This gear drives the hollow input shaft of the reducer that swings a robot arm. A motor pinion turns it.

- Pinion: module 3, 24 teeth, 20° pressure angle, 165 mm from the shaft's axis. Its teeth reach from 6 mm below the shaft's end face to 24 mm above it.
- Pinion torque 100 N m at peak, speed up to 3,000 rpm, both directions.
- Shaft end: 135.95 mm outside, 106 mm bore, with eight M6 threads on a 121 mm circle.
- A fixed sleeve of 100 mm diameter passes through the middle.
- Room: 340 mm across, from 28 mm below the end face to 36 mm above it.
- Runs in grease, sealed from water.
- Yearly need: 40.

The centre distance fixes the tooth count: 2 × 165 / 3 − 24 = 86, a ratio of 3.58. The gear is turned and hobbed from 16MnCr5 and case-hardened, because it reverses under load all day.

At peak the teeth carry 100 / 0.036 = 2.8 kN. With a face of 24 mm the root stress is about 2,780 / (24 × 3 × 0.44) = 88 MPa. The face is narrower than the pinion's 30 mm, so it stays in full mesh if the heights are off by a millimetre or two.

A recess of 136 mm, 4 mm deep, centres the gear on the shaft's outside. Eight M6 screws clamp it through the remaining 20 mm. The torque of 358 N m asks 5.9 kN at their circle, and friction holds about 18 kN at 15 kN a screw. The 106 mm bore continues that of the shaft and clears the sleeve by 3 mm.

The model, in CadQuery:

```python
"""Centre gear. z = 0 is its lower face, 4 mm below the shaft's end face, and z points up."""

import math
import cadquery as cq

SIDES = (-1, 1)
CLEARANCE = 6.6
LEAD_IN = 0.6

CARRIER_SUNK = 4
MODULE, TEETH, WIDTH, BORE = 3, 86, 24, 106
CENTRE_SPIGOT = 136
BOLT_COUNT, BOLT_PCD = 8, 121

BACKLASH, PRESSURE_ANGLE = 0.12, math.radians(20)


def half_tooth(module, teeth, radius):
    """Half the angle that an involute tooth takes up at a radius."""
    at = math.acos(min(1, module * teeth / 2 * math.cos(PRESSURE_ANGLE) / radius))
    return (math.pi * module / 2 - BACKLASH) / (module * teeth) + math.tan(PRESSURE_ANGLE) - PRESSURE_ANGLE - math.tan(at) + at


def spur_gear(module, teeth, width):
    pitch = module * teeth / 2
    root, tip = pitch - 1.25 * module, pitch + module
    middle = (root + tip) / 2

    def flank(k, side, radius):
        angle = 2 * math.pi * k / teeth + side * half_tooth(module, teeth, radius)
        return (radius * math.cos(angle), radius * math.sin(angle))

    profile = cq.Workplane("XY").moveTo(*flank(0, -1, root))
    for k in range(teeth):
        if k:
            profile = profile.lineTo(*flank(k, -1, root))
        profile = (
            profile.threePointArc(flank(k, -1, middle), flank(k, -1, tip))
            .threePointArc(flank(k, 0, tip), flank(k, 1, tip))
            .threePointArc(flank(k, 1, middle), flank(k, 1, root))
        )
    return profile.close().extrude(width)


# The spigot recess and the bore, each with a lead-in at its mouth
bore = (
    cq.Workplane("XZ")
    .polyline([
        (0, 0),
        (CENTRE_SPIGOT / 2 + LEAD_IN, 0),
        (CENTRE_SPIGOT / 2, LEAD_IN),
        (CENTRE_SPIGOT / 2, CARRIER_SUNK),
        (BORE / 2, CARRIER_SUNK),
        (BORE / 2, WIDTH - LEAD_IN),
        (BORE / 2 + LEAD_IN, WIDTH),
        (0, WIDTH),
    ])
    .close()
    .revolve(360, (0, 0), (0, 1))
)

bolt_holes = (
    cq.Workplane("XY")
    .polarArray(BOLT_PCD / 2, 0, 360, BOLT_COUNT)
    .circle(CLEARANCE / 2)
    .extrude(WIDTH)
)

result = spur_gear(MODULE, TEETH, WIDTH).cut(bore).cut(bolt_holes)
```
